Cover for the drive side of a robot arm's shoulder turret. It keeps fingers and dust out and carries no arm load, only knocks and the pull of a conduit. Origin: the shoulder axis at the joint face; x forward, y up, depth measured outward.

- Turret outline to match: a crown of radius 90 centred at y = −19, over a floor at y = −52, where a flat plate lies.
- M4 threads in the turret, 9 deep, at (−31, 58), (31, 58), (83, −12) and (52, −44).
- Inside: a servo at (−52, −14), Ø62 to depth 49, then Ø48 to depth 81.3. It slides up to 1 mm away from the shoulder axis to tension its belt. Wiring elsewhere reaches 70.
- Cables rise through the floor within 25 of x = 0 and 25 of the joint.
- Outside: a conduit fitting, M20 x 1.5 with 10 mm of thread, at (15, 10); a push button, M16 x 1 with a Ø19 bezel, at (−24, 32).

Indoors, wiped clean. 60 a year.

A deep closed shell at 60 a year suits sand casting in A356 over one core, with 3.5 mm walls and 1° of draft.

Most of the contents end at depth 70, so the cover is 77 deep. Only the servo reaches further, and a Ø60 dome takes it to 87.5. That leaves 2.7 mm between the servo's end and the raw wall, enough for a casting's scatter. At the servo's sides there is 2.4 mm, and 1.5 once it has slid out, which is just the scatter.

The four screw bosses spread into the wall beside them, so no thin wedge of sand is left to break. Counterbores bring the screw heads to 32 mm from the joint: 40 mm screws then reach 8 mm into the turret. At (83, −12) the counterbore leaves only 1.5 mm of outer wall near the bevel, which a casting's scatter can use up: the casting is therefore centred by its crown for drilling, so that the bore doesn't break out. Then only the crown's own size counts: if it is 1.5 mm too small across, the radius loses 0.75, and 0.7 mm of wall is left.

The wall is thickened to 9 mm at the conduit and 5 mm at the button, and both threads are cut straight into it. A notch 50 wide and 25 deep lets the cables in. The underside is skimmed to 0.6 mm above the plate, so every casting clears it. Draft lifts it further, to 1.5 mm at the far edge. This slit would let dust in by way of the notch, so a bead of neutral-cure silicone round the cover's foot closes it once the cover is screwed on. The bead is cut whenever the cover comes off, and laid anew afterwards. A small shadow gap at the joint hides a mismatch of the two outlines.

The model, in FreeCAD:

```python
"""Turret cover. The joint face is z = 0, and depth runs toward -Z."""

import math
import FreeCAD as App
import Part
from FreeCAD import Vector

CLEARANCE = {4: 4.5}  # ISO 273 medium
COUNTERBORE = {4: 8}


def polar(r, angle, centre=(0, 0)):
    return centre[0] + r * math.cos(math.radians(angle)), centre[1] + r * math.sin(math.radians(angle))


def flipped(points):
    return [(x, -y) for x, y in points]


def both(*points):
    return [*points, *flipped(points)[::-1]]


SHOULDER_CENTRES = 53.8
SHOULDER_Z = 411
WALL = 3.5
DRAFT = 1
STOCK = 2.5
SEAM_GAP, SEAM_DEPTH = 0.8, 1.5
BOSS_D = 12
SHELL_GRIP = 32
TO_WALL = 15
FERRULE_M = 20
COLLAR_D = 33
BUTTON_M = 16
BUTTON_BEZEL_D = 19
BUTTON_WALL = 5
BUTTON_BOSS_D = 25
PLATE_Z = 341
PLATE_T = 18
TURRET_R, TURRET_CENTRE, TURRET_HALF, TURRET_BEVEL = 90, -19, 77, 6
TURRET_FLOOR = PLATE_Z + PLATE_T - SHOULDER_Z
SHOULDER_BELT_ANGLE = 195
SHOULDER_MOTOR_AT = polar(SHOULDER_CENTRES, SHOULDER_BELT_ANGLE)
DOME_D, DOME_Z = 60, 87.5  # over the motor's encoder
TRUNK_WAY = 50  # notch in the cover's floor, through which the trunk comes up
TURRET_SCREWS = [(-31, 58), (31, 58), (83, -12), (52, -44)]
TURRET_WEBS = [(way, TO_WALL) for way in (112, 68, 5, -90)]
TURRET_PORT = (15, 10)
TURRET_BUTTON = (-24, 32)
TURRET_COVER_SOLE = TURRET_FLOOR + 0.6  # the cover's underside is skimmed to this, so that every casting clears the plate; silicone closes the slit
PORT_WALL = 9
# (points, sink diameter, sink, hole diameter, depth below the sink)
TURRET_COVER_HOLES = {  # drilled with the casting centred by its crown, for the wall outside the counterbores is thin
    "screws": (TURRET_SCREWS, COUNTERBORE[4], TURRET_HALF - SHELL_GRIP, CLEARANCE[4], SHELL_GRIP),
    "port": ([TURRET_PORT], COLLAR_D + 1, 1, FERRULE_M, PORT_WALL),
    "button": ([TURRET_BUTTON], BUTTON_BEZEL_D + 1, 1, BUTTON_M, BUTTON_WALL),
}


def drill(piece, *tables):
    """Cuts tables of holes out of the piece, from its far face."""
    cutters = []
    for at, sink_d, sink, d, depth in tables:
        for x, y in at:
            start = Vector(x, y, -TURRET_HALF)
            cutters.append(Part.makeCylinder(sink_d / 2, sink, start))
            cutters.append(Part.makeCylinder(d / 2, sink + depth, start))
    return piece.cut(cutters)


def block(x, y, z):
    """A box between two values on each axis."""
    return Part.makeBox(*(abs(b - a) for a, b in (x, y, z)), Vector(min(x), min(y), min(z)))


def post(at, d, tip, root):
    """A drafted boss, to be taken out of a core."""
    height = abs(root - tip)
    return Part.makeCone(d / 2, d / 2 + height * math.tan(math.radians(DRAFT)), height,
                         Vector(*at, tip), Vector(0, 0, root - tip))


def wall_posts(points, webs, d, tip, root):
    """Bosses that spread into the wall beside them, so that no thin wedge of sand is left; a web is (direction, spread)."""
    def plan(r, spread):
        flank = polar(r, 90 + spread)
        corners = [Vector(x, y, 0) for x, y in both(flank, polar(1.5 * d, spread, flank), (2 * d, d / 2))]
        arc = Part.Arc(corners[-1], Vector(-r, 0, 0), corners[0])
        return Part.Wire(Part.makePolygon(corners).Edges + [arc.toShape()])

    slope = math.tan(math.radians(DRAFT))
    bosses = []
    for at, (way, spread) in zip(points, webs):
        sections = []
        for z in (tip, root):
            section = plan(d / 2 + abs(z - tip) * slope, spread)
            section.Placement = App.Placement(Vector(*at, z), App.Rotation(Vector(0, 0, 1), way))
            sections.append(section)
        bosses.append(Part.makeLoft(sections, True, True))
    return bosses


def slab(plan, start, face, bevel, wall=0, widest=0):
    """A drafted, bevelled body on one side of the parting, or the room inside its wall; plan(inset, bevel) gives its outline."""
    if wall:
        start, face, bevel = start - 1, face - WALL, max(bevel - 2, 2)
    slope = math.tan(math.radians(DRAFT))
    sections = []
    for z, edge in ((start, 0), (face - bevel, 0), (face, bevel)):
        section = plan(wall + (z - widest) * slope, edge)
        section.translate(Vector(0, 0, -z))
        sections.append(section)
    return Part.makeLoft(sections, True, True)


def round_plan(at, d):
    def plan(inset, bevel):
        return Part.Wire(Part.makeCircle(d / 2 - inset - bevel, Vector(*at, 0)))
    return plan


def turret_plan(floor):
    def plan(inset, bevel):
        r, low = TURRET_R - inset - bevel, floor + inset + bevel
        x = math.sqrt(r ** 2 - (low - TURRET_CENTRE) ** 2)
        left, right = Vector(-x, low, 0), Vector(x, low, 0)
        return Part.Wire([
            Part.LineSegment(left, right).toShape(),
            Part.Arc(right, Vector(0, TURRET_CENTRE + r, 0), left).toShape(),
        ])
    return plan


def seam_land(plan):
    """What is left of a shell's rim inside the shadow gap of its seam."""
    return Part.Face(plan(SEAM_DEPTH, 0))


def seam_gap(plan, depth):
    land = seam_land(plan).extrude(Vector(0, 0, -depth))
    return block((-500, 500), (-200, 200), (-depth, 0)).cut(land)


FAR = (-600, 600)
TURRET_COVER_PLAN = turret_plan(TURRET_FLOOR + 0.3)


def turret_cover_body(wall):
    body = slab(TURRET_COVER_PLAN, -STOCK, TURRET_HALF, TURRET_BEVEL, wall)
    dome = slab(round_plan(SHOULDER_MOTOR_AT, DOME_D), TURRET_HALF - 12, DOME_Z, 2, wall, TURRET_HALF)
    return body.fuse(dome).removeSplitter()


def turret_cover_core():
    core = turret_cover_body(WALL)
    for boss in wall_posts(TURRET_SCREWS, TURRET_WEBS, BOSS_D, STOCK, -TURRET_HALF):
        core = core.cut(boss)
    core = core.cut(post(TURRET_PORT, COLLAR_D + 3, PORT_WALL + 1 - TURRET_HALF, -TURRET_HALF))
    core = core.cut(post(TURRET_BUTTON, BUTTON_BOSS_D, BUTTON_WALL + 1 - TURRET_HALF, -TURRET_HALF))
    notch = block((-TRUNK_WAY / 2, TRUNK_WAY / 2), (TURRET_FLOOR - 10, 0), (STOCK + 1, -TRUNK_WAY / 2))
    return core.fuse(notch).removeSplitter()


cover = turret_cover_body(0).cut(turret_cover_core())
cover = cover.cut(block(FAR, FAR, (0, 10)))
cover = cover.cut(block(FAR, (FAR[0], TURRET_COVER_SOLE), FAR))
cover = cover.cut(seam_gap(TURRET_COVER_PLAN, 2 * SEAM_GAP))
cover = drill(cover, *TURRET_COVER_HOLES.values())

result = cover.removeSplitter()
Part.show(result)
```
